Please close the cable end of the floor rail: one plate per robot, 40 a year. It carries two buffers and all the sockets.

u is from the rail's middle, v up from its guide seats. The rail's end is 330 mm wide down to v = -50, then tapers to 226 mm at v = -140. It has four M8 threads at (±115, -10) and (±104, -130). The buffers are 17 x 26 mm, screwed on with M6 at (±127, 16); a stalled drive pushes 1.75 kN outward into each. Behind you the cable channel is open from u = -92 to 67 and from v = -120 to 19, with a low wall at u = -6.

Seven sockets screw in, all of 1.5 mm pitch: one M25, three M20, two M16 and one M12. Their plugs are up to 27 mm across and are turned by hand. The site's earth conductor needs an M6 stud here too.

It's a lid with threads, so I cut it by laser from 6.35 mm S235, tap it and zinc plate it, with the threads masked. The thickness gives the sockets four full turns at 1.5 mm pitch.

The outline follows the rail with a margin of 5 mm at the sides and 3 mm below, 340 mm wide, and rises to v = 44. Corners are rounded 4 mm, since people walk past.

The buffers push the plate away from the rail above its upper screws. It tips about the rail's lower edge at v = -140, so each upper M8 takes 1.75 x 156 / 130 = 2.1 kN, which is little for that size.

The sockets stand in two columns at u = -72 and -36, 34 mm apart in height, all over the channel and left of its low wall. Beside the largest plug 12 mm stays free for the fingers that turn its ring nut. The earth stud sits apart at (40, -45).

CAD program (CadQuery, mm):

```python
"""Socket plate."""

from math import radians, tan
import cadquery as cq

BEAM_W, BEAM_H, SIDE_H, BEVEL = 330, 140, 50, 60
BACK_HALF = BEAM_W / 2 - (BEAM_H - SIDE_H) / tan(radians(BEVEL))
GROOVE_U = 127
PORTS = [(-115, -10), (115, -10), (-104, -130), (104, -130)]
CONNECTORS = {"Trunk": (25, 23, None, "M23 signal, 17 poles, 24 V 7 A"), "Stop": (12, 8, None, "M8, 4 poles, 24 V 3 A"),
              "Mains": (16, 15, None, "M15 power, 2 poles and earth, 250 V 10 A"),
              **{f"{axis} motor": (20, 17, angle, f"M17 hybrid servo, 8 poles, 630 V 14 A, coding {k + 1}") for k, (axis, angle) in enumerate(zip("YZX", (90, 150, 240)))},
              "Data": (16, 12, 180, "M12 X-coded Ethernet, 8 poles")}
END_T, END_W, END_TOP, END_RIM, END_CORNER = 6.35, 340, 44, 3, 4
BUFFER_V = 16
SOCKETS = dict(zip(CONNECTORS, [(u, -100 + 34 * k) for u, count in ((-72, 3), (-36, 4)) for k in range(count)]))
RAIL_EARTH = (40, -45)
CLEAR = {3: 3.4, 4: 4.5, 5: 5.5, 6: 6.6, 8: 9, 10: 11}


def mirrored(points):
    """A symmetric outline from its right half."""
    return [*points, *[(-u, v) for u, v in reversed(points)]]


def end_section():
    """The outline of the end plates, with the holes for screw ports and buffers."""
    under = -BEAM_H - END_RIM
    points = mirrored([(BACK_HALF + (END_W - BEAM_W) / 2, under), (END_W / 2, -SIDE_H - END_RIM), (END_W / 2, END_TOP)])
    return (
        cq.Sketch()
        .polygon([*points, points[0]])
        .vertices()
        .fillet(END_CORNER)
        .reset()
        .push(PORTS)
        .circle(CLEAR[8] / 2, mode="s")
        .reset()
        .push([(-GROOVE_U, BUFFER_V), (GROOVE_U, BUFFER_V)])
        .circle(CLEAR[6] / 2, mode="s")
        .reset()
    )


def make_socket_plate():
    """The plate at the rail's cable end, tapped for the sockets and for the earth stud"""
    plate = (
        cq.Workplane("XY")
        .placeSketch(end_section())
        .extrude(END_T)
        .faces(">Z")
        .workplane(origin=(0, 0, 0))
    )
    for service, spot in SOCKETS.items():
        plate = plate.pushPoints([spot]).hole(CONNECTORS[service][0])
    return plate.pushPoints([RAIL_EARTH]).hole(6)


result = make_socket_plate()
```
